Needed: the anchor that ties a fibre cable to its plug, 400,000 a year. All sizes in mm along the cable's axis, x positive into the plug.
- Cable: 3.0 outside, jacket wall 0.45, aramid yarn under the jacket, two 0.25 fibres in the middle. The fibres must slide through freely.
- A soft metal ring, x −12 to −2.3, is squeezed over yarn and jacket to a bore of 3.1. The yarn packs to 0.05 thick.
- The plug's two zinc shells close on the part with half-round saddles: bore 3.2, x −1.35 to 0.15 at the root. Their faces lean 2° for the die, so within 2.3 of the axis they are at most 1.44 thick.
- A pull of 90 N on the cable passes through the part into the saddles.
- Play across the axis at most 0.05.

The part is round and small, and must not give when the ring is squeezed on it. That makes it a turned part: brass C360 from bar, in one run on a lathe with a pick-up spindle.

At the plug end, a neck 3.15 across lies in the 3.2 saddles between two flanges of 4.6. The neck is 1.5 long, which leaves 0.06 of play along the axis. The front flange faces 8.6 mm² of saddle, but the saddles' lean lets its rim touch first, above and below. At the zinc's yield point of about 220 MPa, 0.4 mm² carries the 90 N, and the rim has that once it has sunk in by 0.006. So the saddles hold.

Behind it, a 3.0 stem leaves 0.05 under the ring, just the packed yarn. Three grooves, 0.5 wide and 0.15 deep, give the yarn an edge to hold. A cone leads down to a 2.3 nipple that goes inside the jacket. There the ring leaves 0.4 for jacket and yarn that measure 0.5 free, so they are squeezed into two more grooves.

A 1.3 bore gives the fibres room to slide. A sharp edge or burr at either mouth could cut the fibres' coating, so each has a chamfer of 0.1; the pick-up spindle holds the part for the mouth at the cut-off. The thinnest section that the pull crosses, at a nipple groove, is 1.8 mm²; even the full 90 N would give only 50 MPa there.

The part in CadQuery (millimetres):

```python
"""Crimp body."""

import cadquery as cq

SNUG = 0.025
SADDLE_X, SADDLE_T, SADDLE_D, FLANGE_D, FLANGE_T = -0.6, 1.5, 3.2, 4.6, 0.7
NECK_D, NECK_LENGTH = SADDLE_D - 2 * SNUG, SADDLE_T
STEM_X, STEM_D, STEM_BORE, STEM_GROOVES = -5.6, 3, 1.3, (-4.8, -3.9, -3)
NIPPLE_X, NIPPLE_D, NIPPLE_GROOVES = -9.2, 2.3, (-8, -7)  # jacket and yarn are 3.3 across on it
STEM_GROOVE, GROOVE_DEPTH, STEM_CONE, NIPPLE_CONE = 0.5, 0.15, 0.7, 0.5
BORE_CHAMFER = 0.1  # at both mouths, to spare the fibres' coating
NECK_XS = (SADDLE_X - NECK_LENGTH / 2, SADDLE_X + NECK_LENGTH / 2)
FLANGE_XS = (NECK_XS[0] - FLANGE_T, NECK_XS[1] + FLANGE_T)
CRIMP_PROFILE = [(NIPPLE_X, NIPPLE_D - 2 * GROOVE_DEPTH), (NIPPLE_X + NIPPLE_CONE, NIPPLE_D), (STEM_X - STEM_CONE, NIPPLE_D), (STEM_X, STEM_D), (FLANGE_XS[0], STEM_D)]
CRIMP_GROOVES = [(x, d - 2 * GROOVE_DEPTH) for d, xs in ((NIPPLE_D, NIPPLE_GROOVES), (STEM_D, STEM_GROOVES)) for x in xs]

# About the x axis: a ribbed nipple for the jacket, a cone up to the ribbed stem for the yarn, and a neck that lies in the shells' saddles
body = (
    cq.Workplane("XY")
    .polyline([
        (NIPPLE_X, STEM_BORE / 2 + BORE_CHAMFER),
        (NIPPLE_X + BORE_CHAMFER, STEM_BORE / 2),
        (FLANGE_XS[1] - BORE_CHAMFER, STEM_BORE / 2),
        (FLANGE_XS[1], STEM_BORE / 2 + BORE_CHAMFER),
        *[(x, FLANGE_D / 2) for x in reversed(FLANGE_XS)],
        *[(x, d / 2) for x, d in reversed(CRIMP_PROFILE)],
    ])
    .close()
    .revolve(360, (0, 0, 0), (1, 0, 0))
)
for x, width, root in [(SADDLE_X, NECK_LENGTH, NECK_D), *[(x, STEM_GROOVE, root) for x, root in CRIMP_GROOVES]]:
    ring = cq.Workplane("YZ", origin=(x - width / 2, 0, 0)).circle(FLANGE_D).circle(root / 2).extrude(width)
    body = body.cut(ring)

result = body
```
